Wanted: the pinion for the small electric motor of a steering servo.

- The shaft is 1.5 mm across, with a straight knurl of 12 ridges, 0.07 mm deep, over its last 1.7 mm. The pinion must stay on without any other fastening.
- It drives a 53-tooth plastic wheel, module 0.3, 20°, shifted in 0.25 module, at 9.45 mm and 5.3:1. The wheel's face is 1.2 mm wide. It starts 0.35 mm above the knurl's lower end and can float 0.05 mm down and 0.15 mm up.
- The pinion turns inside a fixed bore of 4.4 mm.
- Up to about 15,400 rpm, reversing constantly, with 2.6 mN·m at stall.
- 100,000 a year.

The ratio asks for ten teeth, and at module 0.3 that makes a pinion only 3.75 mm across its tips. The shaft takes up much of it: between the bore and the tooth roots 0.5 mm is left. Plastic that thin would creep and let go of the shaft, so I use brass.

The bore is 1.4 mm, 0.1 mm under the shaft, and the knurl's ridges bite into it. A 0.15 mm lead-in starts it straight. C360 cuts cleanly, so the blank is turned and drilled from rod in one chucking, which keeps bore and outside concentric, and the teeth are then hobbed.

The teeth are shifted outward by 0.25 module, which thickens their roots and reduces the undercut of so small a count. The tooth load is slight, 2.6 / 1.5 = 1.7 N. The length of 1.7 mm covers the wheel's 1.2 mm face throughout its float.

The model, in build123d:

```python
"""Motor pinion, drawn upside down: z = 0 is its outer end, and the bore's lead-in, at z = 1.7, faces the motor."""

from math import acos, cos, degrees, pi, radians, sin, tan
from build123d import *

CORE_DRAFT = 0.6  # degrees, for moulded holes; this pinion's bore is straight
CORE_LEAN = tan(radians(CORE_DRAFT))
LEAD_IN = 0.3
USUAL, STOUT = (20, 1.25, 0.65), (25, 1.2, 0.75)
SHIFT, ROOT_R = 0.25, 0.38  # in modules: pinions are shifted out and wheels in
BACKLASH = 0.13  # of each mesh, in modules; it leaves the plastic wheel's teeth room to swell
STAGES = [(10, 53, 0.3, 1.2, USUAL), (12, 48, 0.3, 1.6, USUAL), (10, 35, 0.4, 2.8, STOUT), (10, 32, 0.5, 5.2, STOUT)]
PINION_L = 1.7
PINION_BORE_D = 1.4
PINION_LEAD_IN = 0.15


def level(z):
    return Plane.XY.offset(z)


def turned(points, x=0, y=0, rounds=()):
    """A body of revolution about an upright axis at x, y, from (radius, height) points; rounds are (point, radius of its fillet)."""
    with BuildPart() as body:
        with BuildSketch(Plane.XZ):
            Polygon(*points, align=None)
            for corner, radius in rounds:
                fillet(vertices().sort_by_distance(corner)[0], radius)
        revolve(axis=Axis.Z)
    return Pos(x, y) * body.part


def bore(d, mouth, end, x=0, y=0, lead_in=LEAD_IN, drafted=False):
    """The room of a hole from its chamfered mouth to its end; a drafted one is d across halfway down."""
    inward = lead_in if end > mouth else -lead_in
    flare = abs(end - mouth) * CORE_LEAN / 2 if drafted else 0
    return turned([(0, mouth), (d / 2 + flare + lead_in, mouth), (d / 2 + flare, mouth + inward), (d / 2 - flare, end), (0, end)], x, y)


def polar(radius, angle):
    return radius * cos(radians(angle)), radius * sin(radians(angle))


def toothed(teeth, module, pressure_angle, shift, addendum, z, phase=0):
    """The outline of an involute spur gear with rounded roots, and a tooth at the angle phase."""
    angle, pitch = radians(pressure_angle), module * teeth / 2
    base, tip, root = pitch * cos(angle), pitch + module * addendum, pitch - module * (1.25 - shift)

    def flank(radius, side):
        roll = acos(min(base / radius, 1))
        half = (pi / 2 + 2 * shift * tan(angle) - BACKLASH / 2) / teeth + tan(angle) - angle - tan(roll) + roll
        return polar(radius, side * degrees(half))

    start = base if base - root > module * ROOT_R else root - module / 20
    knee = start + (tip - start) / 3
    with BuildSketch(mode=Mode.PRIVATE) as tooth:
        with BuildLine():
            for side in (1, -1):
                for low, high in ((start, knee), (knee, tip)):
                    ThreePointArc(flank(low, side), flank(0.6 * low + 0.4 * high, side), flank(high, side))
                Line((0, 0), flank(start, side))
            ThreePointArc(flank(tip, 1), (tip, 0), flank(tip, -1))
        make_face()
    with BuildSketch(level(z)) as gear:
        Circle(root)
        with PolarLocations(0, teeth, start_angle=phase):
            add(tooth.sketch)
        fillet([v for v in vertices() if Vector(v).length < root + 0.001], module * ROOT_R)
    return gear.sketch


# Pressed on the knurl of the motor's shaft
teeth, _, module, _, (angle, addendum, _) = STAGES[0]
with BuildPart() as pinion:
    extrude(toothed(teeth, module, angle, SHIFT, addendum, 0), amount=PINION_L)
    add(bore(PINION_BORE_D, PINION_L, 0, lead_in=PINION_LEAD_IN), mode=Mode.SUBTRACT)

result = pinion.part
```
